- A robot's wrist swings between two cheeks. A reducer drives and locates it on one side; this part carries it on the other, and cables pass through its middle.
- Datum: the flat seat in the cheek, measured inward toward the wrist.
- Cheek: 6.5 mm thick at the seat, with a 68 mm bore, a 93 mm recess on its outside, and four M4 threads on a 78 mm circle at 45°.
- Bearing: 50 × 65 × 7 mm, lying from 11 to 18 mm inward. Its outer ring slides in the wrist, whose side face turns at 7.5 mm.
- A cable drum, 42 mm outside, turns with the wrist through the middle. Its flange turns at 19 mm.
- Cables wind across the outside from 5 mm outward of the seat, and mustn't snag.
- Radial load: 1.4 kN, from 137 N m of forearm torque over the 96 mm between the two supports.
- 300 a year; swings through 240°, in a closed room.

This is a short hollow stub with a flange, so I turn it from 6061-T6 tube. The bearing seat, the pilot and the flange's face are cut in one chucking, which keeps the bearing in line with the cheek's bore.

- **Flange:** 90 mm across and 4 mm thick, 1 mm short of the cables. Four M4 countersunk screws keep its face smooth.
- **Pilot:** 67.96 mm in the 68 mm bore. It stops at 6 mm, which leaves 1.5 mm to the turning wrist.
- **Bearing seat:** 50.015 mm, a light press for the inner ring, against a 54 mm shoulder. The outer ring slides, so the reducer alone locates the wrist sideways.
- **Bore:** 43.5 mm, which leaves 0.75 mm all round the drum. The end at 18 mm clears the drum's flange by 1 mm.

The thinnest section is the 3.26 mm wall under the bearing. It has 478 mm², so 1.4 kN gives 3 MPa of mean shear.

The model, in FreeCAD:

```python
"""Journal."""

import math
import FreeCAD as App
import Part
from FreeCAD import Vector

FIT = 0.04
CLEARANCE = {3: 3.4, 4: 4.5, 5: 5.5, 6: 6.6, 8: 9, 10: 11, 14: 15.5}
SUNK_HEAD = {4: (9, 2.5)}  # ISO 10642: head, key


def ring(circle, count, start=0.0):
    """Evenly spaced points on a bolt circle."""
    return [(circle / 2 * math.cos(a), circle / 2 * math.sin(a)) for a in (math.radians(start + 360 * k / count) for k in range(count))]


CHEEK_IN = 50.5
CHEEK_SEAT = 57
JOURNAL, BEARING, BEARING_GRIP = (90, 4, 68, 54, 43.5), (50, 65, 7), 0.015  # flange, its thickness, pilot, shoulder, bore; a 6810 bearing and its interference on the journal
JOURNAL_SCREWS = ring(78, 4, 45)
BEARING_SEAT = 39


def turned(points):
    """A revolve of (radius, z) points about the Z axis."""
    outline = Part.makePolygon([Vector(r, 0, z) for r, z in points + points[:1]])
    return Part.Face(outline).revolve(Vector(0, 0, 0), Vector(0, 0, 1), 360)


def sunk(d, deep, x, y, z):
    """A cutter for a countersunk screw hole, going up from its head at z."""
    hole, head = CLEARANCE[d] / 2, SUNK_HEAD[d][0] / 2
    sink = head - hole  # 90 degree countersink
    cone = Part.makeCone(head, hole, sink, Vector(x, y, z))
    return cone.fuse(Part.makeCylinder(hole, deep - sink, Vector(x, y, z + sink)))


JOURNAL_END = CHEEK_SEAT - BEARING_SEAT


def journal_profile():
    flange, thick, pilot, shoulder, hole = JOURNAL
    seat, step, end = (BEARING[0] + BEARING_GRIP) / 2, CHEEK_SEAT - CHEEK_IN - 0.5, JOURNAL_END
    return ([(flange / 2 - 0.5, -thick), (flange / 2, 0.5 - thick), (flange / 2, 0), ((pilot - FIT) / 2, 0), ((pilot - FIT) / 2, step - 0.5), (pilot / 2 - 0.5, step),
             (shoulder / 2, step), (shoulder / 2, end - BEARING[2]), (seat, end - BEARING[2]), (seat, end - 0.5), (seat - 0.5, end)],
            [(hole / 2 + 1, end), (hole / 2, end - 1), (hole / 2, 1 - thick), (hole / 2 + 1, -thick)])


profile = journal_profile()
holes = [sunk(4, JOURNAL[1] + 1, x, y, -JOURNAL[1]) for x, y in JOURNAL_SCREWS]

piece = turned(profile[0] + profile[1])
for hole in holes:
    piece = piece.cut(hole)

result = piece
Part.show(result)
```
